Front body half of a six-rotor training drone; 1,000 a year. Millimetres: x left, y aft, z up from ground.

- Behind: two 20 x 50 rails, x ±112, z 486 to 536, ending at y -143; a tank face at y -88.
- Arm sockets outside: (±113, -200, 521), facing 18° ahead of abeam, and (0, -287, 553), facing ahead. Each has a 20 lead hole and M5 bolts at -23 and 38.5 toward its hinge (aft; down at the nose), ±24 across. The side ones also have a 10 antenna lead hole, 24 toward the hinge.
- Each arm lifts 147 N, 677 out (nose 458). A plate backs each socket's bolts; a cross bar joins the side sockets' upper bolts, and a brace from it props the nose's.
- Flanks, x ±127: clip screws at (y -132.5, z 549) and (-109.5, 515); right flank, y swapped.
- Below: leg screws (±78, -118 ±16) and (±112, -118 ±18); camera screws (±20, -236); the camera, 102 wide, up to z 499 ahead of y -252; 12 cable holes at (±60, -112) and (66, -222).
- Inside, z 502: boards on 106 x 52 holes at y -176 and 68 at y -111; tray posts (±41, -133), seated at z 498.
- Above: a gasketed cover, on a rim at z 620 (y -320), 552 (y -157) and 556 (y -92); screws at (±50, -289), (±95, -234) and (±120, -102).

Rain and spray.

The frame is a tub full of seats, so I mould it in PA6-GF30. Walls and floor are about 3 mm. Four side cores form the outer walls, which lets the socket faces stand upright while the inner faces take the 0.6° draft. The slanted bolt holes are drilled afterwards.

A side arm brings 147 x 0.677 = 100 N m, or 2.1 kN between bolt rows 48 mm apart. The lower row sits 11 mm above the floor, which takes its pull straight across. The cross bar takes the upper row's push.

Each rail passes through a 15 mm deep tunnel in the back wall. In flight it bears on the tunnel's roof, and its end on the floor. Ribs 2.2 mm thick stiffen the floor between the boards' bosses.

Six piers rise to the sloping rim for the cover's screws, the tall ones cored from below against sinks. Four ribs on the back wall stop the tank with 0.5 mm of play.

The model, in CadQuery:

```python
"""Front frame."""

import math
import cadquery as cq

SIDE_X, SIDE_Y, NOSE_Y = 757, 409, -745
LOW_Z, MID_Z, HIGH_Z = 521, 553, 576  # arm axes: front side, nose and tail, rear side
FRONT_SWEEP = -18
SIDE_REACH, END_REACH = 617, 414  # socket face to motor shaft
SIDE_SOCKET_L = 60
END_SOCKET_L = 44
BOLT_YS, BOLT_Z = (-23, 38.5), 24
SOCKET_BOLTS = [(y, z) for y in BOLT_YS for z in (-BOLT_Z, BOLT_Z)]
GROMMET_HOLE = 20
FLOOR_HOLE = 12
COAX_Y = 24
COAX_HOLE = 10
CLIP_X = 200
FRONT_CLIP_Y = -121
CLIP_SCREWS = [(-11.5, -27), (11.5, -61)]
FLOOR_Z, FLOOR_T, BODY_X, WALL, WALL_Z, WALL_DRAFT = 483, 3, 127, 3, 560, 0.6
FRONT_BACK = -92
NOSE_FACE = NOSE_Y + END_REACH + END_SOCKET_L
RIM = [(-320, 620), (-157, 552), (FRONT_BACK, 556)]  # y, z of the canopy's seat
BROW_Y = -293
CANOPY_SCREWS = [(50, -289), (95, -234), (120, -102)]
CHIN_X, CHIN_Y, CHIN_Z = 56, -244, 503
RAIL_X = 112
RAIL_W = 20
RAIL_H = 50
RIB_TOP, CHEEK_RIB, RIB_T, BOSS_D, PILOT_D, PILOT_L = 494, 530, 2.2, 7, 2.4, 10
TANK_STOPS, TANK_PLAY = (34, 52), 0.5  # x of the ribs before and behind the tank
BOARD_Z = 502
POWER_HOLES = (106, 52)
FRONT_BOARD_Y = -176
HUB_HOLES = 68
HUB_Y = -111
TRAY_Z = 598
STANDOFF_X = 41
STANDOFF_Y = -133
STANDOFF_L = 100
STANDOFFS = [(-STANDOFF_X, STANDOFF_Y), (STANDOFF_X, STANDOFF_Y)]
FRONT_GROMMETS = [(-60, -112), (60, -112), (66, -222)]
LEG_Y = 118
INSERT_L = 8
FLANGE_SCREWS = [(x, side * y) for x, y in ((78, 16), (RAIL_X, 18)) for side in (-1, 1)]
CAMERA_PIVOT = (0, -236, 469)
CAMERA_SCREWS = 20
TANK_SEAT = FLOOR_Z + FLOOR_T + RAIL_H
TANK_FRONT = -88
SIDES = (1, -1)
FLAT = cq.Plane.named("XY")
FRONT = cq.Plane.named("XZ")  # a sketch in x, z; its normal points forward


def tan(degrees):
    return math.tan(math.radians(degrees))


def polar(radius, degrees):
    return radius * math.cos(math.radians(degrees)), radius * math.sin(math.radians(degrees))


def rect(x0, x1, y0, y1):
    return [(x0, y0), (x1, y0), (x1, y1), (x0, y1)]


def grid(size, x=0, y=0):
    return rect(x - size[0] / 2, x + size[0] / 2, y - size[1] / 2, y + size[1] / 2)


def both_sides(half):
    return [*half, *[(-x, y) for x, y in reversed(half) if x]]


def point(place, *at):
    return cq.Vector((place * cq.Location(cq.Vector(*at))).toTuple()[0])


def way(place, *along):
    return point(place, *along) - point(place, 0, 0, 0)


def prism(points, z0, z1, draft, r=0, on=FLAT):
    """Extrudes an outline from z0 to z1 above a plane; it narrows by the draft on the way."""
    block = cq.Workplane("XY", origin=(0, 0, z0)).polyline(points).close().extrude(z1 - z0, taper=draft)
    if r:
        block = block.edges("not #Z").fillet(r)
    return cq.Workplane(obj=block.val().moved(on.location))


def posts(spots, d, z0, z1, draft=0):
    """Round bosses or holes from z0 up to z1; they narrow by the draft on the way."""
    h = z1 - z0
    if draft:
        post = cq.Solid.makeCone(d / 2, d / 2 - h * tan(draft), h)
    else:
        post = cq.Solid.makeCylinder(d / 2, h)
    return cq.Workplane("XY", origin=(0, 0, z0)).pushPoints(spots).eachpoint(lambda spot: post.moved(spot))


def drill(bores):
    """Drilled holes, each given by its mouth, direction, diameter and depth to the drill's point."""
    tools = []
    for at, along, d, depth in bores:
        r = d / 2
        tool = (
            cq.Workplane("XZ")
            .polyline([(0, -0.5), (r, -0.5), (r, depth - 0.6 * r), (0, depth)])
            .close()
            .revolve(360, (0, 0, 0), (0, 1, 0))
        )
        tools.append(tool.val().moved(cq.Plane(at, normal=along).location))
    return cq.Workplane("XY").newObject(tools)


def facet(a, b, c, inside):
    """The plane through three corners, as (point, outward normal)."""
    a = cq.Vector(a)
    normal = (cq.Vector(b) - a).cross(cq.Vector(c) - a).normalized()
    return a, normal if normal.dot(a - cq.Vector(inside)) > 0 else -normal


def faceted(facets, inset=0):
    """A convex body, symmetric in x, trimmed from a block by its facets. With inset: the room inside that wall."""
    body = cq.Workplane("XY").box(2000, 2000, 2000)
    for at, normal in facets:
        normal = cq.Vector(normal).normalized()
        at = cq.Vector(at) - normal * inset
        for side in SIDES if abs(normal.x) > 1e-6 else (1,):
            plane = cq.Plane((side * at.x, at.y, at.z), normal=(side * normal.x, normal.y, normal.z))
            body = body.cut(cq.Workplane(plane).rect(6000, 6000).extrude(3000))
    return body


def lay_arm(x, y, z, heading, roll):
    """The place of an arm's fold and its socket's length; roll turns the hinge to its side of the tube."""
    reach, socket = (SIDE_REACH, SIDE_SOCKET_L) if x else (END_REACH, END_SOCKET_L)
    pod = cq.Location((x, y, z), (0, 0, 1), heading)
    return pod * cq.Location((-reach, 0, 0), (1, 0, 0), roll), socket


NOSE = lay_arm(0, NOSE_Y, MID_Z, -90, -90)
FRONT_LEFT = lay_arm(SIDE_X, -SIDE_Y, LOW_Z, FRONT_SWEEP, 0)
FRONT_RIGHT = lay_arm(-SIDE_X, -SIDE_Y, LOW_Z, 180 - FRONT_SWEEP, 180)
FRONT_CLIPS = [cq.Location((side * CLIP_X, FRONT_CLIP_Y, HIGH_Z), (0, 0, 1), 90 - 90 * side) for side in SIDES]


def flank(arm, y):
    """x, y of the body's flank that carries a left side socket."""
    fold, socket = arm
    foot, along = point(fold, -socket, 0, 0), way(fold, 0, 1, 0)
    return foot.x + (y - foot.y) * along.x / along.y, y


def rim_z(y):
    (y0, z0), (y1, z1) = RIM[:2] if y < RIM[1][0] else RIM[1:]
    return z0 + (y - y0) * (z1 - z0) / (y1 - y0)


FRONT_PLAN = [(36, NOSE_FACE), flank(FRONT_LEFT, -262), (BODY_X, RIM[1][0]), (BODY_X, FRONT_BACK)]
BROW_PLAN = [(0, RIM[0][0]), flank(FRONT_LEFT, BROW_Y), *FRONT_PLAN[2:]]
CREASE, CHEEK_TOP, BROW_CORNER = (*FRONT_PLAN[0], 589), (*FRONT_PLAN[1], 546), (*BROW_PLAN[1], rim_z(BROW_Y) - 4)


def above_rim():
    """All that lies over the canopy's seat."""
    line = [(y, rim_z(y)) for y in (-420, RIM[1][0], 0)]
    return cq.Workplane("YZ").polyline([*line, (0, 800), (-420, 800)]).close().extrude(250, both=True)


def nose_skin(inside=False):
    """The front frame as a solid, or the room in it. Side cores form the outer walls, so only the inner ones lean."""
    lean = -tan(WALL_DRAFT) if inside else 0
    middle = (0, -200, 600)

    def wall(a, b):
        at, normal = facet((*a, WALL_Z), (*b, WALL_Z), (*b, 0), middle)
        return at, normal + cq.Vector(0, 0, lean)

    shared = [wall(BROW_PLAN[1], FRONT_PLAN[1]), wall(*FRONT_PLAN[2:]), wall(FRONT_PLAN[3], (0, FRONT_BACK)), ((0, 0, 660), (0, 0, 1))]
    tub = [wall((0, NOSE_FACE), FRONT_PLAN[0]), wall(*FRONT_PLAN[:2]), ((0, 0, FLOOR_Z), (0, 0, -1))]
    tip = (0, RIM[0][0], RIM[0][1] - 3)
    brow = [wall(*BROW_PLAN[:2]), ((0, 0, 530), (0, 0, -1))]
    chin = [*brow, facet(CREASE, (0, *CREASE[1:]), tip, middle), facet(CREASE, BROW_CORNER, tip, middle)]
    temples = [*brow, facet(CREASE, CHEEK_TOP, BROW_CORNER, middle)]
    grow = WALL if inside else 0
    return (
        faceted(shared + tub, grow)
        .union(faceted(shared + chin, grow))
        .union(faceted(shared + temples, grow))
        # the camera's niche
        .cut(prism(rect(-CHIN_X - grow, CHIN_X + grow, -330, CHIN_Y + grow), FLOOR_Z - 1, CHIN_Z + grow, 2))
    )


def ribs(lines, top=RIB_TOP):
    """Floor ribs, taken out of a frame's room."""
    return cq.Workplane("XY").newObject([
        prism(rect(0, math.dist(a, b), -RIB_T / 2, RIB_T / 2), FLOOR_Z + 2, top, WALL_DRAFT,
              on=cq.Plane(cq.Vector(*a), cq.Vector(*b) - cq.Vector(*a), (0, 0, 1))).val() for a, b in lines])


def mirrored(lines):
    return [[(side * x, y) for x, y in line] for line in lines for side in SIDES]


def rail_windows(y0, y1):
    """In flight each rail bears on the roof of its window, and with its end on the floor."""
    size = (RAIL_W + 0.8, RAIL_H + 0.3 + 2 * abs(y1 - y0) * tan(WALL_DRAFT))
    return cq.Workplane("XY").newObject([
        prism(grid(size, side * RAIL_X, FLOOR_Z + FLOOR_T + RAIL_H / 2), -y0, -y1, WALL_DRAFT, on=FRONT).val()
        for side in SIDES])


def flange_spots(y, under_rail):
    """A leg's outer screws go into the rail, the inner ones into inserts."""
    return both_sides([(x, y + dy) for x, dy in FLANGE_SCREWS if (x == RAIL_X) == under_rail])


def tank_stops(wall, face, z0, z1):
    """Ribs on a frame's wall, each with a lead-in, that take the tank's fore-and-aft load"""
    out = math.copysign(1, face - wall)
    crest = face - out * TANK_PLAY
    rib = faceted([((0, crest, 0), (0, out, 0)), ((0, wall - out, 0), (0, -out, 0)), ((1.3, crest, 0), (1, out * tan(2), 0)),
                   ((0, crest, z0), (0, out * tan(2), -1)), ((0, wall, z1), (0, 2 * out, 1))])
    return cq.Workplane("XY").newObject([rib.translate((side * x, 0, 0)).val() for x in TANK_STOPS for side in SIDES])


def frame_bores(arms, clips):
    """Bolt and cable holes behind each socket, and the seats of the clips' inserts."""
    holes = [(0, 0, GROMMET_HOLE), *[(y, z, 5.5) for y, z in SOCKET_BOLTS]]
    return [*[(point(fold, -socket, y, z), way(fold, -1, 0, 0), d, 4.5 + 0.3 * d)
              for fold, socket in arms for y, z, d in holes + [(COAX_Y, 0, COAX_HOLE)] * (socket == SIDE_SOCKET_L)],
            *[(point(clip, BODY_X - CLIP_X, y, z), way(clip, -1, 0, 0), 4, 6.5) for clip in clips for y, z in CLIP_SCREWS]]


FRONT_BORES = frame_bores([NOSE, FRONT_LEFT, FRONT_RIGHT], FRONT_CLIPS)
TUNNEL_END, PIER_CORE = FRONT_BACK - 15, (4.4, 44)  # the tall piers are cored from below
BOARD_SPOTS = [*grid(POWER_HOLES, 0, FRONT_BOARD_Y), *both_sides([(HUB_HOLES / 2, HUB_Y)])]
CAMERA_SPOTS = both_sides([(CAMERA_SCREWS, CAMERA_PIVOT[1])])


def pilot_floor(y):
    """The rear piers' holes run on down to the rails' tunnels, and core them."""
    return TANK_SEAT + 4 if y > TUNNEL_END else rim_z(y) - PILOT_L


def front_room():
    """The inside of the front frame, less its ribs and bosses"""
    room = (
        nose_skin(inside=True)
        .cut(ribs([[(-x, y), (x, y)] for x, y in ((45, HUB_Y), (45, -133), (130, -150), (100, FRONT_BOARD_Y), (95, -202), (45, -214))]))
        .cut(ribs([[(0, -90), (0, CHIN_Y)]]))
        .cut(ribs(mirrored([[(27, -90), (27, CHIN_Y)], [(53, -150), (53, CHIN_Y)], [(80, -150), (80, -270)]])))
        .cut(ribs(mirrored([[(CHIN_X, -246), (102, -246)]]), CHEEK_RIB))
        .cut(posts(BOARD_SPOTS, BOSS_D, FLOOR_Z, BOARD_Z, 1))
        .cut(posts(flange_spots(-LEG_Y, False), 10, FLOOR_Z, FLOOR_Z + INSERT_L, 1))
        .cut(posts(CAMERA_SPOTS, BOSS_D + 1, FLOOR_Z, RIB_TOP + 1, 1))
        .cut(posts(STANDOFFS, BOSS_D + 3, FLOOR_Z, TRAY_Z - STANDOFF_L, 1))
    )
    for side in SIDES:
        room = room.cut(prism(rect(*sorted((side * 98, side * 130)), TUNNEL_END, -88), FLOOR_Z, TANK_SEAT + 3.5, WALL_DRAFT))
        for (x, y), turn, foot in zip(CANOPY_SCREWS, (-72, FRONT_SWEEP, 0), (580, FLOOR_Z, TANK_SEAT + 1)):  # piers for the canopy's screws
            half, (u, v) = 2.9 + (rim_z(y) - foot) * tan(0.5), polar(1, turn)
            pier = cq.Plane((side * x, y, 0), (side * u, v, 0), (0, 0, 1))
            room = room.cut(prism(rect(-half - 0.5, 16, -half, half), foot, rim_z(y) + 12, 0.52, 2, pier))
    return room


frame = nose_skin().cut(front_room()).cut(above_rim())

for side in SIDES:  # a raised panel with louvre ribs on each cheek, and a bead from it to the brow
    foot, heel = [cq.Vector(side * x, y, 0) for x, y in FRONT_PLAN[:2]]
    cheek = cq.Plane(foot, (heel - foot) * side, (heel - foot).cross(cq.Vector(0, 0, side)))
    panel = [(side * u, z) for u, z in ((14, 552), (16, 530), (30, 490), (62, 490), (60, 535), (50, 552))]
    frame = frame.union(prism(panel, -0.2, 1, 50, on=cheek))
    for x in (66, 73, 80):
        y = NOSE_FACE + (x - 36) * (FRONT_PLAN[1][1] - NOSE_FACE) / (FRONT_PLAN[1][0] - 36)
        frame = frame.union(prism(grid((4, 42), side * x, 517), -y - 1, -y + 3.5, 10, on=FRONT))
    crease, low, high = [cq.Vector(side * x, y, z) for x, y, z in (CREASE, CHEEK_TOP, BROW_CORNER)]
    temple = cq.Plane(low, high - low, facet(crease, low, high, (0, -200, 600))[1])
    bead = [(u, side * v) for u, v in ((8, 3), (58, 3), (55, 11), (14, 11))]
    frame = frame.union(prism(bead, -0.2, 1, 60, on=temple))

frame = (
    frame.union(tank_stops(FRONT_BACK, TANK_FRONT, FLOOR_Z + 8, TANK_SEAT + 16))
    .cut(rail_windows(FRONT_BACK + 1, TUNNEL_END - 1))
    .cut(posts(both_sides(CANOPY_SCREWS[1:2]), PIER_CORE[0], FLOOR_Z, FLOOR_Z + PIER_CORE[1], WALL_DRAFT))
)
for x, y in both_sides(CANOPY_SCREWS):
    frame = frame.cut(posts([(x, y)], PILOT_D, pilot_floor(y), rim_z(y) + 3))
frame = (
    frame.cut(posts(BOARD_SPOTS, PILOT_D, FLOOR_Z + FLOOR_T + 2, BOARD_Z))
    .cut(posts(CAMERA_SPOTS, PILOT_D, FLOOR_Z, FLOOR_Z + 9))
    .cut(posts(STANDOFFS, 4.5, FLOOR_Z, TRAY_Z - STANDOFF_L))
    .cut(posts(flange_spots(-LEG_Y, True), 4.5, FLOOR_Z, FLOOR_Z + FLOOR_T))
    .cut(posts(flange_spots(-LEG_Y, False), 5, FLOOR_Z, FLOOR_Z + INSERT_L))
    .cut(posts(FRONT_GROMMETS, FLOOR_HOLE, FLOOR_Z, FLOOR_Z + FLOOR_T))
    .cut(drill(FRONT_BORES))
)

result = frame
```
